A servo tilts a small camera through a link between two parallel shafts. One crank design has to serve both ends, so 200,000 a year are needed.

Measure z outward along the shaft from its 4.2 mm shoulder. The crank's seat is 3 mm across and 2.75 mm long, with one flat 1 mm from the axis. The link is nylon, 1.35 mm thick, with 1.75 mm eyes 3.8 mm across. It runs between z 0.1 and 1.45. Its eye is centred 6 mm from the axis, 45° round from the flat. On the camera's end a torsion spring of 0.3 mm wire, 5.3 mm inside and 1.9 mm long, sits outboard of the link and must push on the crank. A wall stands at z 5.1.

Torque peaks at 20 mN m, over a swing of 90° in which the lever to the link falls to 4.2 mm. The fit on the shaft may have no play, and no screw fits there.

Both ends get the same crank, so the spring's features are on each and one mould serves.

Acetal is chosen because the pin turns in a nylon eye without grease; the part is injection moulded. The arm is 1.2 mm thick and starts at z 1.55, outboard of the link, so the pin points inward and the link runs 0.1 mm off the arm. The 1.6 mm pin takes 20 / 4.2 = 4.8 N at 0.78 mm from the arm, which bends it at about 9 MPa.

The bore follows the flatted seat, and three small ribs stand 0.1 mm into the shaft's circle. They crush as the crank is pressed on and take out the play.

Beyond the arm, a 4.6 mm drum, 2.2 mm long, carries the spring's coil with room to tighten. A short peg in line with the pin takes its leg. The drum ends at z 4.95, inside the wall.

CAD program (build123d, mm):

```python
"""Crank. z along the shaft, outward; the arm along x. Three crush ribs in its bore grip the flatted seat. Drum and peg carry the spring."""

from math import cos, radians, sin, tan
from build123d import *

DRAFT = 1
BOSS_DRAFT = 0.5
CRANK_R = 6
CRANK_ANGLE = 45
CRANK_HUB = 1.55
CRANK_T = 1.2
CRANK_PIN = 1.6
DRUM_D, DRUM_L, PEG_D, PEG_L = 4.6, 2.2, 1.4, 1  # on the crank, for the spring
SEAT_D, SEAT_FLAT, CRUSH = 3, 1, 0.1


def polar(r, angle, z=0):
    return Vector(r * cos(radians(angle)), r * sin(radians(angle)), z)


def post(at, d, z0, z1, draft=BOSS_DRAFT):
    """A round boss or core pin from z0 to z1: d across at its tip z1, thicker toward its root."""
    root = d / 2 + abs(z1 - z0) * tan(radians(draft))
    plane = Plane((*at, z0), z_dir=(0, 0, z1 - z0))
    return Solid.make_cone(root, d / 2, abs(z1 - z0), plane) if draft else Solid.make_cylinder(d / 2, abs(z1 - z0), plane)


face = CRANK_HUB + CRANK_T
with BuildPart() as crank:
    with BuildSketch(Plane.XY.offset(CRANK_HUB)) as plan:
        Circle(2.6)
        SlotCenterPoint((CRANK_R / 2, 0), (CRANK_R, 0), 3.2)
        fillet([v for v in plan.vertices() if 1 < v.X < 3], 2)
    extrude(amount=CRANK_T, taper=DRAFT)
    add([post((0, 0), 4.8, CRANK_HUB, 0), post((CRANK_R, 0), CRANK_PIN, CRANK_HUB, 0, 0)])
    chamfer(crank.edges().group_by(Axis.Z)[0].sort_by(SortBy.LENGTH)[0], 0.3)
    add([post((0, 0), DRUM_D, face, face + DRUM_L), post((CRANK_R, 0), PEG_D - 0.02, face, face + PEG_L)])
    with BuildSketch():
        Circle(SEAT_D / 2 - 0.02)
        with Locations(Location(polar(SEAT_FLAT - 0.02 + 1, CRANK_ANGLE), CRANK_ANGLE)):
            Rectangle(2, 4, mode=Mode.SUBTRACT)
        with Locations(*[polar(SEAT_D / 2 - CRUSH + 0.3, CRANK_ANGLE + a) for a in (100, 180, 260)]):
            Circle(0.3, mode=Mode.SUBTRACT)
    extrude(amount=face + DRUM_L, mode=Mode.SUBTRACT)
    add(post((0, 0), SEAT_D - 0.3, -0.05, 0.3, 45), mode=Mode.SUBTRACT)

result = crank.part
```
